This is the lid of a plug-in power module, which also lets its cooling air out. Datum: x right from the middle, y back from the front, z up. Outside limits are x ±36.75, y 0–185, z 40.

The base has ledges on the right, z 38.4–39.2, ending at y 47, 120 and 170. Its left wall's outer face is x −35.85, with L slots at y 45, 105 and 160, z 35, 2.4 high. The lid drops on 4 behind its place and slides forward. M3 screws hold it at (32.3, 3.8) from above and at y 180.6, z 19 through both side walls, whose inner faces are x −35.05 and 35.95.

A 40 mm fan, centred on x −14, rises to z 40.5 as far back as y 28.8. The mains inlet has a tongue 8.4 wide at x 17.4, y 0–2, which rises to z 39.8 and needs a notch in the front edge. Four earthing fingers, 4.6 wide, come through at x ±4.6 and ±12.6, y 43–55; their rivets are at (±8.7, 61). The bay's peg needs a notch 5.5 x 12 at x −28.5. About 2.8 l/s leaves at the rear, above z 10.3. An insulating film, 0.5 thick, is glued under the lid from y 55 to 143.5, over live parts. The rating label must not rub. We need 50,000 a year.

Sliding on lets the lid hold along both sides with only three screws. On the right, three hooks reach under the ledges. On the left, a skirt laps the wall, and three bridges pressed 0.7 inward run in the L slots.

It is 0.8 mm galvanised DX51D from a progressive die, which pierces, embosses and bends it in one pass. The top is cut away round the fan, which stands above it.

The rear edge folds down into a grille of 59 square holes, 4.1 at a pitch of 5. Webs of 0.9 stay wider than the sheet is thick. The opening for the peg has its lower edge at z 31.8, but the fourth row of holes reaches z 31.85, so this row starts only to the right of the opening: holes at x −29.6 and −24.6 would break out through the edge, and one at x −19.6 would leave a neck of only 0.25. The open area is about 980 mm², so 2.8 l/s leaves at 2.9 m/s. Two ears fold forward from the grille inside the base's walls and carry tapped collars for the side screws.

The label sits in a recess 0.3 deep, below the face that slides in the bay. The peg's notch is rounded at its mouth. There are also two windows of 7.4 x 14.6 near the right edge. The insulating film closes them from below, so the lid must not be fitted without it.

CAD program (FreeCAD, mm):

```python
"""Cover."""

import math
import FreeCAD as App
import Part
from FreeCAD import Vector

WIDTH = 73.5
LENGTH = 185
TOP = 40
T, R = 0.8, 0.8  # sheet and inside bend radius
BEND, RELIEF, PLAY, GAP = T + R, 0.9, 0.05, 0.2  # play between faces that are drawn together, gap between those that slide
RIGHT = WIDTH / 2
LEFT = -RIGHT + T + 2 * PLAY  # the left wall stands inside the cover's skirt
ROOF = TOP - T
LEDGES = [(1, 23, 29.4), (41, 47, 33), (114, 120, 33), (148, 170, 33)]  # from y, to y, inner edge
HOOKS = [ledge[1] for ledge in LEDGES[1:]]
HOOK_X = 35.1
SKIRT_Z, BRIDGE_Z, BRIDGE, BRIDGES = 31.5, 35, (6, 2, 0.7), (45, 105, 160)  # bridges
TOP_SCREW, SIDE_SCREW = (32.3, 3.8), (180.6, 19)
EARS = ((RIGHT - T, 1), (LEFT + T, -1))  # the inside of each wall, and the way out through it
SCREW_SINK, RIVET_SINK = (5, 3.2, 120), (3.4, 2.1, 120)  # mouth, hole, cone
COLLAR = 1
RECESS_AT, RECESS, RECESS_DEPTH = (-4.5, 118.5), (53, 97, 1.5), 0.3
WINDOW_X, WINDOW_YS, WINDOW = 29.9, (93, 135), (7.4, 14.6)
KEY_X, KEY_WIDTH, KEY_DEPTH = -28.5, 5.5, 12  # CRPS key notch
VENT, VENT_PITCH, GRILLE_Z = 4.1, 5, 11.8
FAN_X = -14
FAN_CUT = (39.5, 30.3)
INLET_X = 17.4
FINGER_XS = (-12.6, -4.6, 4.6, 12.6)
FINGER_SLOT = (5.4, 42.5, 55)
SPRING_RIVETS = [(x, 61) for x in (-8.7, 8.7)]


def upright(body):
    """The upright edges of a body."""
    return [e for e in body.Edges if e.BoundBox.ZLength > 0.1]


def block(x0, x1, y0, y1, z0=ROOF, z1=TOP, r=0):
    """A block from its faces, as thick as the top unless told otherwise, with its upright edges rounded."""
    body = Part.makeBox(x1 - x0, y1 - y0, z1 - z0, Vector(x0, y0, z0))
    return body.makeFillet(r, upright(body)) if r else body


def polygon(points):
    """A flat face from its corners."""
    return Part.Face(Part.makePolygon(points + points[:1]))


def elbow(start, end, corner):
    """A right-angle bend about the line from start to end, with its outside toward corner."""
    start, end, corner = Vector(*start), Vector(*end), Vector(*corner)
    axis = (end - start).normalize()
    leg = (corner - axis.cross(corner)) * 0.5  # corner is the sum of two unit legs
    inner, outer = leg * R, leg * (R + T)
    return polygon([start + inner, start + outer, end + outer, end + inner]).revolve(start, axis, 90)


edge, knee, hook_root = RIGHT - T, TOP - BEND, HOOK_X - BEND
grille_left, grille_right = (x - way * BEND for x, way in EARS[::-1])
key_right = KEY_X + KEY_WIDTH / 2 + 4

# top
key_r = KEY_WIDTH / 2
key_start = Vector(KEY_X - key_r, LENGTH - KEY_DEPTH + key_r, ROOF)
key_end = Vector(KEY_X + key_r, LENGTH - KEY_DEPTH + key_r, ROOF)
key_arc = Part.Arc(key_start, Vector(KEY_X, LENGTH - KEY_DEPTH, ROOF), key_end).toShape()
key_sides = Part.makePolygon(
    [key_end, Vector(KEY_X + key_r, LENGTH, ROOF), Vector(KEY_X - key_r, LENGTH, ROOF), key_start]
)
key = Part.Face(Part.Wire([key_arc] + key_sides.Edges)).extrude(Vector(0, 0, T))
cover = block(-RIGHT + BEND, edge, 0, LENGTH - BEND).cut(key)
key_mouth = [
    e
    for e in upright(cover)
    if abs(e.CenterOfMass.x - KEY_X) < KEY_WIDTH and e.CenterOfMass.y > LENGTH - 2
]
cover = (
    cover.makeFillet(3, key_mouth)
    .cut(block(grille_right, grille_right + RELIEF, LENGTH - BEND - 0.4, LENGTH))
    .cut(block(FAN_X - FAN_CUT[0] / 2, FAN_X + FAN_CUT[0] / 2, -2, FAN_CUT[1], r=0.6))
    .cut(block(INLET_X - 4.4, INLET_X + 4.4, 0, 2.2))
)
for x in FINGER_XS:
    cover = cover.cut(block(x - FINGER_SLOT[0] / 2, x + FINGER_SLOT[0] / 2, *FINGER_SLOT[1:], r=0.4))
for y in WINDOW_YS:
    cover = cover.cut(
        block(WINDOW_X - WINDOW[0] / 2, WINDOW_X + WINDOW[0] / 2, y - WINDOW[1] / 2, y + WINDOW[1] / 2, r=0.6)
    )
for y in HOOKS:
    cover = (
        cover.cut(block(hook_root + RELIEF, edge, y - 4.5, y))
        .cut(block(hook_root - 0.4, edge, y - 0.8, y + 4.8))
        .fuse(block(hook_root - 0.4, hook_root, y + 0.2, y + 3.8))
    )
for points, (mouth, hole, cone) in (([TOP_SCREW], SCREW_SINK), (SPRING_RIVETS, RIVET_SINK)):
    depth = mouth / 2 / math.tan(math.radians(cone / 2))
    for x, y in points:
        cover = cover.cut(Part.makeCone(mouth / 2, 0, depth, Vector(x, y, TOP), Vector(0, 0, -1))).cut(
            Part.makeCylinder(hole / 2, T, Vector(x, y, ROOF))
        )

# recess for the rating label
half_x, half_y = (size / 2 + RECESS_DEPTH for size in RECESS[:2])
recess = block(
    RECESS_AT[0] - half_x,
    RECESS_AT[0] + half_x,
    RECESS_AT[1] - half_y,
    RECESS_AT[1] + half_y,
    -RECESS_DEPTH,
    RECESS_DEPTH,
    RECESS[2] + RECESS_DEPTH,
)
floor = min(recess.Faces, key=lambda face: face.CenterOfMass.z)
recess = recess.makeChamfer(RECESS_DEPTH, floor.Edges)
cover = cover.fuse(recess.translated(Vector(0, 0, ROOF))).cut(recess.translated(Vector(0, 0, TOP)))

# hooks that slide under the base's ledges
for y in HOOKS:
    hook = polygon(
        [
            Vector(HOOK_X, y - 3.3, knee - 3),
            Vector(HOOK_X, y + 3.8, knee - 3),
            Vector(HOOK_X, y + 3.8, knee),
            Vector(HOOK_X, y + 0.2, knee),
            Vector(HOOK_X, y + 0.2, knee - GAP),
            Vector(HOOK_X, y - 2.3, knee - GAP),
            Vector(HOOK_X, y - 3.3, knee - 0.8),
        ]
    ).extrude(Vector(-T, 0, 0))
    cover = cover.fuse(elbow((hook_root, y + 0.2, knee), (hook_root, y + 3.8, knee), (1, 0, 1))).fuse(hook)

# skirt over the left wall
cover = cover.fuse(
    elbow((-RIGHT + BEND, 0, knee), (-RIGHT + BEND, LENGTH - BEND, knee), (-1, 0, 1))
).fuse(block(-RIGHT, -RIGHT + T, 0, LENGTH - BEND, SKIRT_Z, knee))
half, rise = BRIDGE[0] / 2, BRIDGE[2]
bottom = -BRIDGE[1] / 2
bridge = polygon(
    [
        Vector(0, -half, bottom),
        Vector(rise, rise - half, bottom),
        Vector(rise, half - rise, bottom),
        Vector(0, half, bottom),
    ]
).extrude(Vector(0, 0, BRIDGE[1]))
for y in BRIDGES:
    cover = cover.fuse(bridge.translated(Vector(-RIGHT + T, y, BRIDGE_Z))).cut(
        bridge.translated(Vector(-RIGHT, y, BRIDGE_Z))
    )

# rear grille, with an ear for each side screw
vents = [(0.4 + i * VENT_PITCH, GRILLE_Z + 3 + j * VENT_PITCH) for i in range(-6, 7) for j in range(5)]
vent = block(-VENT / 2, VENT / 2, -VENT / 2, VENT / 2, 0, T, r=0.5).rotated(Vector(0, 0, 0), Vector(1, 0, 0), 90)
grille = (
    block(grille_left, grille_right, LENGTH - T, LENGTH, GRILLE_Z, knee)
    .cut(block(grille_left, key_right, LENGTH - T, LENGTH, knee - 6.6, knee))
    .cut(
        # none beside the peg's opening, nor close below it
        [
            vent.translated(Vector(x, LENGTH, z))
            for x, z in vents
            if x > key_right + VENT or z < knee - 6.6 - VENT
        ]
    )
)
cover = cover.fuse(
    elbow((key_right, LENGTH - BEND, knee), (grille_right, LENGTH - BEND, knee), (0, 1, 1))
).fuse(grille)
y, z = SIDE_SCREW
for x, way in EARS:
    bend_x = x - way * BEND
    wall, inward = Vector(x, y, z), Vector(-way, 0, 0)
    cover = (
        cover.fuse(elbow((bend_x, LENGTH - BEND, z - 4), (bend_x, LENGTH - BEND, z + 4), (way, 1, 0)))
        .fuse(block(*sorted((x, x - way * T)), y - 3.4, LENGTH - BEND, z - 4, z + 4))
        # M3 collar
        .fuse(Part.makeCylinder((3 + T) / 2, T + COLLAR, wall, inward))
        .cut(Part.makeCylinder(1.5, T + COLLAR, wall, inward))
    )

result = cover.removeSplitter()
Part.show(result)
```
